- Job: carries the bed of a robot's floor track on an uneven workshop floor and holds it down. Neighbouring beams meet over it; at the track's ends it carries one lug only.
- Above: two beam lugs, each with a hole for an M20 bolt, 197 mm apart. Datum: midway between the bolts, Y pointing inward to the track. Each lug is 130 mm wide and reaches 50 mm outward. The bolts reach 20 mm below the lugs.
- Below: concrete. The plate must be levelled before grout is poured, and held by two M24 bonded anchors.
- Load: about 12 kN down. When the carriage hits its end stop, 39 kN lengthways is shared by four feet, about 10 kN each.
- Handled by fitters at every move to a new site.
- 3,600 a year.

A flat plate does the whole job: two threads for the beams, two anchor holes and a jack screw. It is plasma-cut from 25.4 mm S235, 380 × 190 mm, and faced on top to 25 mm, because the lugs need a flat seat. That depth gives the M20 bolts 20 mm of thread, one diameter.

The anchor holes, 30 mm, lie 92 mm outward and 280 mm apart. A 44 mm anchor washer then ends 20 mm short of the lugs, so a socket gets on. An M20 thread between them takes the jack screw, which sets the plate's height; wedges keep it level until the grout has set. The anchors go in last, through the plate, and an M24 bonded anchor takes a 28 mm drill. A 25 mm hole would clear the stud, but is 3 mm too small for that drill. At 30 mm the drill passes, the anchor's resin fills the gap round the stud, and the 44 mm washer still covers it.

Lengthways, 10 kN over two M24 anchors is only about 14 MPa of shear. The plate is too large to tumble, so both faces get a 0.5 mm chamfer for the fitters' hands.

The model, in build123d:

```python
"""Foot plate."""

import math
from dataclasses import dataclass, replace
from types import SimpleNamespace as Sizes
from build123d import *

X, Y, Z = Vector(1, 0, 0), Vector(0, 1, 0), Vector(0, 0, 1)
CUT = Mode.SUBTRACT
PITCH = {3: 0.5, 4: 0.7, 5: 0.8, 6: 1, 8: 1.25, 10: 1.5, 12: 1.75, 16: 2, 20: 2.5}  # ISO 261


def at(origin=(0, 0, 0), normal=Z, across=None):
    """The plane of a face, with its normal pointing out of the metal."""
    return Plane(origin, across or (X if abs(normal.X) < 1e-9 else Y if abs(normal.Y) < 1e-9 else Z), normal)


def grid(x_pitch, y_pitch, x_count=2, y_count=2):
    return [((i - (x_count - 1) / 2) * x_pitch, (k - (y_count - 1) / 2) * y_pitch) for k in range(y_count) for i in range(x_count)]


@dataclass(frozen=True)
class Screws:
    """A pattern of screws: the plane under their heads, their places on it, and how much they grip."""
    seat: Plane
    points: list
    size: int
    length: float
    grip: float
    kind: str = "ISO4762"

    @property
    def joint(self):
        return self.seat.offset(-self.grip)

    def on(self, plane):
        return replace(self, seat=Plane(plane.location * self.seat.location))

    def places(self, *frames):
        return [frame * self.seat.location * Pos(x, y) for frame in frames for x, y in self.points]


STOCK = 3
EDGE_BREAK = 0.5
RACK_MODULE, RACK_TEETH = 3, 127
RACK_PITCH = math.pi * RACK_MODULE
BEAM_LENGTH = RACK_TEETH * RACK_PITCH
FOOT_PLATE = 25.4
FOOT_T = 25
LUG_X, LUG_Y, LUG_TOP = 500, 405, 135
BEAM_BOLTS = Screws(at((0, 0, LUG_TOP)), grid(2 * LUG_X, 2 * LUG_Y), 20, 130, LUG_TOP - FOOT_T, "ISO4017")
ANCHORS = [(-140, -92), (140, -92)]
JACK_SCREW = Screws(at((0, ANCHORS[0][1], 60)), [(0, 0)], 20, 60, 60 - FOOT_T, "ISO4017")  # each foot is jacked level, then grouted and anchored
FEATURES = []


def note(kind, plane=Plane.XY, **sizes):
    FEATURES.append(Sizes(kind=kind, plane=plane, **sizes))


def spun(points):
    """The solid that an outline of (diameter, z) sweeps about Z."""
    corners = [(d / 2, 0, z) for k, (d, z) in enumerate(points) if (d, z) != points[k - 1]]
    return Solid.revolve(Face(Wire.make_polygon(corners)), 360, Axis.Z)


def slab(plane, length, width, z0, z1, corner=0, taper=0, mode=Mode.ADD, points=((0, 0),)):
    outline = Face.make_rect(length, width)
    if corner:
        outline = outline.fillet_2d(corner, outline.vertices())
    solid = Solid.extrude_taper(outline, Z * (z1 - z0), taper) if taper else Solid.extrude(outline, Z * (z1 - z0))
    add([plane.location * Pos(x, y, z0) * solid for x, y in points], mode=mode)


def skimmed(plane, length, width, high=STOCK + 1):
    """A pad that is milled flat right across."""
    note("skim", plane.offset(high), length=length, width=width, depth=high)
    slab(plane, length, width, 0, high, mode=CUT)


def holes(plane, points, outline, **sizes):
    note("hole", plane, points=points, **sizes)
    add([plane.location * Pos(x, y) * spun(outline) for x, y in points], mode=CUT)


def drill_end(d, depth):
    return [(d, -depth), (0, -depth - 0.3 * d)]


def drilled(plane, points, d, depth, above=0):
    holes(plane, points, [(0, above), (d, above), *drill_end(d, depth)], how="drill", d=d, depth=depth, above=above)


def tapped(plane, points, size, depth, above=0, pitch=None, deep=None):
    pitch = pitch or PITCH[size]
    core, deep = round(size - pitch + 0.01, 1), deep or depth + 2 * pitch
    holes(plane, points, [(0, above), (size, above), (size, -depth), (core, -depth), *drill_end(core, deep)], how="tap", d=core, size=size, pitch=pitch, thread=depth, depth=deep, above=above)


def threaded(screws, through=0, above=0):
    """The tapped holes of a screw pattern: blind, or through a wall that thick."""
    tapped(screws.joint, screws.points, screws.size, (through or screws.length - screws.grip) + 2.2 * PITCH[screws.size], above)


def plate(sketch, plane, thickness):
    """A flat blank from a sketch on XY, laid on that plane."""
    note("blank", plane, outline=sketch.face(), thickness=thickness)
    add(plane.location * Solid.extrude(sketch.face(), Z * thickness))


def eased(part, *ways, size=EDGE_BREAK):
    """Chamfers the faces that stand out furthest each of these ways: round their outlines, and round the openings that a hand goes through."""
    rims = []
    for way in ways:
        for face in part.faces().filter_by(at(normal=way)).group_by(Axis((0, 0, 0), way))[-1]:
            openings = [wire for wire in face.inner_wires() if wire.length > 120]
            note("edge", at(face.center(), way), outline=face.outer_wire(), openings=openings, size=size)
            rims += [edge for wire in (face.outer_wire(), *openings) for edge in wire.edges()]
    chamfer(rims, size)


bolts = grid(BEAM_LENGTH - 2 * LUG_X, 0, 2, 1)
with BuildPart() as foot:
    with BuildSketch(mode=Mode.PRIVATE) as blank:
        with Locations((0, -32)):
            RectangleRounded(380, 190, 24)
    plate(blank.sketch, Plane.XY, FOOT_PLATE)
    skimmed(at((0, -32, FOOT_T)), 384, 194, 1)
    drilled(at((0, 0, FOOT_T)), ANCHORS, 30, FOOT_T + 1)  # the anchors' 28 mm drill goes through
    tapped(at((0, 0, FOOT_T)), bolts, BEAM_BOLTS.size, FOOT_T + 6)
    threaded(JACK_SCREW, FOOT_T)
    eased(foot, -Z, Z)

result = foot.part
```
